Design the left side wall of a flameproof steel hull, which holds the batteries and drive electronics of a mine robot.

Take the wall's rear lower corner as datum, with distances forward and up. The hull is 554 long outside. The floor's top is at 0 and the underside of the top flange at 139. The end walls stand between the two side walls. Two partitions meet the inner face, centred at 74 and 259. A battery isolator sits at 363 forward, 86 up, in a round boss with a 44 mm spigot and a 55 mm shoulder.

A motor driver lies flat against the inner face between the partitions and gives its heat to the wall. Gas exploding inside may reach 0.7 MPa. Outside there is water, coal dust and the occasional stone. One per robot, ten robots a year.

Pressure decides the thickness. The wall is held along floor and flange, 139 apart, and is much longer than that, so it bends as a long strip with fixed edges: 0.7 x 139² / (2 x 6²) = 188 MPa in 6 mm plate. S355 yields at 355, and the partitions help further.

The wall is a plain rectangle, 554 x 139, cut by laser and welded along all its edges. It runs the hull's full length and covers the ends of the front and rear walls, so the corner seams can be reached from outside.

The only opening is the isolator's, 44.3 across. It lets the boss's spigot drop in with 0.3 of play, while the 55 shoulder covers the edge and takes the weld.

The inner face stays flat and unbroken between the partitions, so the driver's back touches it all over. Its studs can be welded on without piercing a flameproof wall.

The model, in OpenSCAD:

```openscad
// Hull left. x runs forward and y up from the robot's origin, so the wall's rear lower corner lies at (-135, 299); z = 0 is the outer face.

$fn = 96;

DECK_Z = 283;
DECK_T = 8;
DECK_TOP = DECK_Z + DECK_T;
HULL_REAR = -135;
HULL_FRONT = 419;
WALL = 6;
FLOOR_T = 8;
FLOOR_TOP = DECK_TOP + FLOOR_T;
HULL_TOP = 438;
SWITCH_Y = 228;
SWITCH_Z = 385;
SWITCH_D = 44.3;

// A rectangle by its edges.
module span(x0, x1, y0, y1) {
    translate([x0, y0])
        square([x1 - x0, y1 - y0]);
}

linear_extrude(WALL)
    difference() {
        span(HULL_REAR, HULL_FRONT, FLOOR_TOP, HULL_TOP);
        translate([SWITCH_Y, SWITCH_Z])
            circle(d = SWITCH_D);
    }
```
